Outer cover over the rear deck of a spraying drone. It keeps spray and hose water off the deck's opening, under which the power board's plugs lie.

Datum: the deck's top face on the centreline, y toward the tail from the frame's centre.
- Four posts with M4 threads, tops at z 6: x ±200, y 222 and x ±112, y 245.
- Opening to be covered: x ±102, y 206 to 280. Bolt heads stand 5 mm high.
- Two batteries lift out upward past the cover: x ±1 to ±135, y 52 to 160, with plug housings at x ±44 to ±92 reaching y 186.
- The deck reaches x ±219. A tail wall below ends at y 362 and should be overhung; from x ±59 it slants forward to x ±150, y 307.
- Warm air must get out.
- Sun, pesticides, rotor wash; removable for service.
- 200 a year; a visible, coloured part.

This is a large, thin, visible shell in small numbers, so I form it from 2 mm ASA sheet, which keeps its colour in the sun, and trim the outline and holes afterwards.

The sheet lies flat on the four posts at z 6, just over the bolt heads. A flat sheet of this size would drum in the rotor wash, so ridges 31 mm high run beside the batteries and along the rear edges, and a 41 mm hump stands over the tail. All flanks slope, so the sheet comes off its form, and edges are rounded. Where hump and ridge meet, the crease is filled, because sheet cannot be drawn into so sharp a corner.

The outline leaves 3 mm beside the batteries and 4 mm round their plug housings. It spreads to x ±236, past the deck, and back to y 369, past the tail wall, so water drips clear. The corners at x ±72 lie at y 358, which gives 3.5 mm of overhang past the slanting wall. With these corners at y 353, the wall would stand up to 0.6 mm out past the sheet from there to about x ±82.

A slot about 100 mm wide in the hump's front flank lets warm air out. It starts 12 mm above the flat, so water running over the sheet passes below it.

The part in CadQuery (millimetres):

```python
"""Rear cover. The deck's top face lies at z = 763 here; x and y are the brief's."""

import cadquery as cq

PLATE = 3
BLOCK = 50
LOWER_Z = 654
LOW_Z = LOWER_Z + PLATE
MAIN_Z = LOW_Z + BLOCK
HIGH_Z = MAIN_Z + PLATE
DECK_Z = HIGH_Z + BLOCK
DECK_TOP = DECK_Z + PLATE
COVER_SCREWS = [(200, 222), (112, 245)]
COVER_POST = 6
SKIN = 2
SKIN_R = 4
WING_Z = DECK_TOP + COVER_POST
COVER_TOP, HUMP_TOP, HUMP_BLEND = 802, 812, 3
HUMP_VENT, HUMP_VENT_Y, HUMP_VENT_Z = (102, 16), 295, (783, 791)  # the sweep of the cutter that opens the slot
COVER_PLAN = [(138, 56), (171, 56), (171, 163), (236, 224), (236, 300), (170, 303), (72, 358), (66, 369), (0, 369), (0, 164), (40, 164), (40, 190), (96, 190), (96, 164), (138, 164)]
SIDES = (1, -1)


def both(points):
    """The points and their mirror images across x = 0."""
    return [(s * p[0], *p[1:]) for s in SIDES for p in points]


def level(x=None, y=None, z=None, way=1):
    return cq.Plane((x or 0, y or 0, z or 0), normal=tuple(way * (v is not None) for v in (x, y, z)))


def shifted(plane, distance):
    """The plane moved along its normal."""
    return cq.Plane(plane.origin + plane.zDir * distance, normal=plane.zDir)


def mirrored(planes):
    flip = lambda v: cq.Vector(-v.x, v.y, v.z)
    return [*planes, *(cq.Plane(flip(p.origin), normal=flip(p.zDir)) for p in planes if abs(p.zDir.x) > 1e-6)]


def faceted(planes, radius=0, inset=0):
    """The body behind all these planes, its edges rounded; inset gives the inside of a wall that thick."""
    body = cq.Workplane("XY").box(2400, 2400, 2400)
    for plane in planes:
        beyond = cq.Workplane(shifted(plane, -max(radius, inset))).rect(6000, 6000).extrude(6000)
        body = body.cut(beyond)
    if radius > inset:
        hollow = body.solids().val().shell([], radius - inset)
        outside = max(hollow.Shells(), key=lambda s: s.Area())
        body = cq.Workplane(obj=cq.Solid.makeSolid(outside))
    return body


def cover_body(inset=0):
    """The rear cover's raised shapes on their flat ground."""
    ground, floor = WING_Z + SKIN, level(z=WING_Z - 12, way=-1)

    def slope(a, b, top, run):
        """The flank to the right of the top edge a to b, which spreads by run down to the ground."""
        out = cq.Vector(b[1] - a[1], a[0] - b[0], 0).normalized()
        return cq.Plane((*a, top), normal=out * (top - ground) + cq.Vector(0, 0, run))

    flank, back = slope((152, 0), (152, 1), COVER_TOP, 16), slope((152, 290), (58, 337), COVER_TOP, 9)
    rail = [flank, back, slope((131, 1), (131, 0), COVER_TOP, 10), slope((0, 35), (1, 35), COVER_TOP, 12), level(z=COVER_TOP), floor]
    rim = [flank, back, slope((52, 322), (146, 275), COVER_TOP, 16), level(x=30, way=-1), level(z=COVER_TOP), floor]
    hump = [slope((59, 305), (59, 335), HUMP_TOP, 9), slope((59, 335), (51, 355), HUMP_TOP, 9), slope((1, 355), (0, 355), HUMP_TOP, 10), slope((0, 304), (1, 304), HUMP_TOP, 9), level(z=HUMP_TOP), floor]

    # filled, since the sheet can't be drawn into so sharp a corner
    normal = hump[0].zDir + rim[2].zDir
    reach = sum(p.origin.dot(p.zDir) for p in (hump[0], rim[2]))
    crease = cq.Plane(normal * (reach / normal.dot(normal)), normal=normal)
    blend = [shifted(crease, HUMP_BLEND), shifted(hump[3], -2), level(x=50, way=-1), level(x=80), level(y=325), level(z=COVER_TOP), floor]

    form = (
        cq.Workplane("XY", origin=(0, 0, WING_Z - 15))
        .box(540, 400, ground - inset - (WING_Z - 15), centered=(True, False, False))
        .union(faceted(mirrored(hump), SKIN_R, inset))
    )
    for planes in (rail, rim, blend):
        ridge = faceted(planes, SKIN_R, inset)
        form = form.union(ridge).union(ridge.mirror("YZ"))
    return form


def cover_outline():
    """The cover's plan as a tall prism."""
    half = [*COVER_PLAN[10:], *COVER_PLAN[:8]]
    points = half + [(-x, y) for x, y in reversed(half)]
    return cq.Workplane("XY").polyline(points).close().extrude(900).edges("|Z").fillet(6.5)


screw_holes = (
    cq.Workplane("XY", origin=(0, 0, WING_Z))
    .pushPoints(both(COVER_SCREWS))
    .circle(2.25)
    .extrude(2 * 2 * SKIN / 2, both=True)
)
vent = (
    cq.Workplane("XY", origin=(0, HUMP_VENT_Y, HUMP_VENT_Z[0]))
    .slot2D(*HUMP_VENT)
    .extrude(HUMP_VENT_Z[1] - HUMP_VENT_Z[0])
)

cover = (
    cover_body()
    .cut(cover_body(SKIN))
    .intersect(cover_outline())
    .cut(screw_holes)
    .cut(vent)
)

result = cover
```
